The lift in a refrigerated vending machine moves on racks, sideways and up. Three equal gears drive it.

- Rack: anodised aluminium, module 2, 20 degrees, 5 mm wide. It lies 7.5 to 12.5 mm above its rail's base, which is the datum. Shaft axis 20 mm from the rack's pitch line.
- Shaft: 8 mm with a flat, 7 mm across. It comes from above, and on two of the gears it ends 12.5 mm above the datum.
- A bracket closes the room 25.2 mm above the datum.
- Torque: about 1.2 N m when lifting, at 180 rpm; the motor is rated at 2.5 N m.
- Dry running at about 4 °C, quiet, with no grease near drinks.
- 3,000 a year.

Acetal runs quietly and dry on anodised aluminium, and 3,000 gears a year justify a mould. Pitch radius and module give 20 teeth. They are 8 mm wide, which covers the 5 mm rack with 1.5 mm to spare on each side, and have 0.3 mm of backlash.

At 1.2 N m the tooth force is 60 N, and the root sees 60 / (5 x 2 x 0.32) = 19 MPa.

The shaft barely reaches into the teeth, so a 14 mm hub makes the gear 16 mm long and gives 9.5 mm of grip. The flatted bore is 0.05 mm tight, which saves a set screw. The flat is the weak place: about 36 MPa at 1.2 N m, but 75 at the motor's full 2.5, above acetal's 65 or so. The drive must be limited, and the bore tested.

A ring-shaped pocket leaves a 2.5 mm web, so that no thick section sinks and pulls the teeth out of round.

The model, in FreeCAD:

```python
"""Pinion. Cored out to a web, with a hub and a tight, flatted bore. Its toothed end is at z = 0, 6 mm above the rail's base"""

import FreeCAD as App
import Part
from FreeCAD import Vector
from math import acos, cos, pi, radians, sin, tan

WALL = 2.5  # of mouldings
MODULE, PINION_TEETH, PINION_L, GEAR_W = 2, 20, 16, 8
PINION_R = MODULE * PINION_TEETH / 2


def flatted(d, across, length):
    """Shaft or bore with a flat toward +x."""
    flat = Part.makeBox(d, d, length, Vector(across - d / 2, -d / 2, 0))
    return Part.makeCylinder(d / 2, length).cut(flat)


def gear(module, teeth, width):
    """Involute teeth of 20 degrees, with a backlash of 0.15 module and one tooth toward +x."""
    pitch, angle = module * teeth / 2, radians(20)
    base, tip, root = pitch * cos(angle), pitch + module, pitch - 1.25 * module

    def flank(r, side=1):
        roll = acos(min(base / r, 1))
        half = (pi / 2 - 0.15) / teeth + tan(angle) - angle - tan(roll) + roll
        return Vector(r * cos(half), side * r * sin(half), 0)

    outline = [
        Part.LineSegment(flank(root - 0.2), flank(base)),
        Part.Arc(flank(base), flank((base + tip) / 2), flank(tip)),
        Part.LineSegment(flank(tip), flank(tip, -1)),
        Part.Arc(flank(tip, -1), flank((base + tip) / 2, -1), flank(base, -1)),
        Part.LineSegment(flank(base, -1), flank(root - 0.2, -1)),
        Part.LineSegment(flank(root - 0.2, -1), flank(root - 0.2)),
    ]
    wire = Part.Wire([curve.toShape() for curve in outline])
    tooth = Part.Face(wire).extrude(Vector(0, 0, width))
    ring = [tooth.rotated(Vector(0, 0, 0), Vector(0, 0, 1), 360 / teeth * i) for i in range(teeth)]
    return Part.makeCylinder(root, width).multiFuse(ring).removeSplitter()


hub, rim = 14, PINION_R - 1.25 * MODULE - WALL
draft = (GEAR_W - WALL) * tan(radians(1))

core = Part.makeCone(rim - draft, rim, GEAR_W - WALL, Vector(0, 0, WALL)).cut(
    Part.makeCone(hub / 2 + draft, hub / 2, GEAR_W - WALL, Vector(0, 0, WALL))
)
boss = Part.makeCone(hub / 2, hub / 2 - 0.1, PINION_L - GEAR_W, Vector(0, 0, GEAR_W))

result = (
    gear(MODULE, PINION_TEETH, GEAR_W)
    .cut(core)
    .fuse(boss)
    .cut(flatted(7.95, 6.95, PINION_L))
    .removeSplitter()
)
Part.show(result)
```
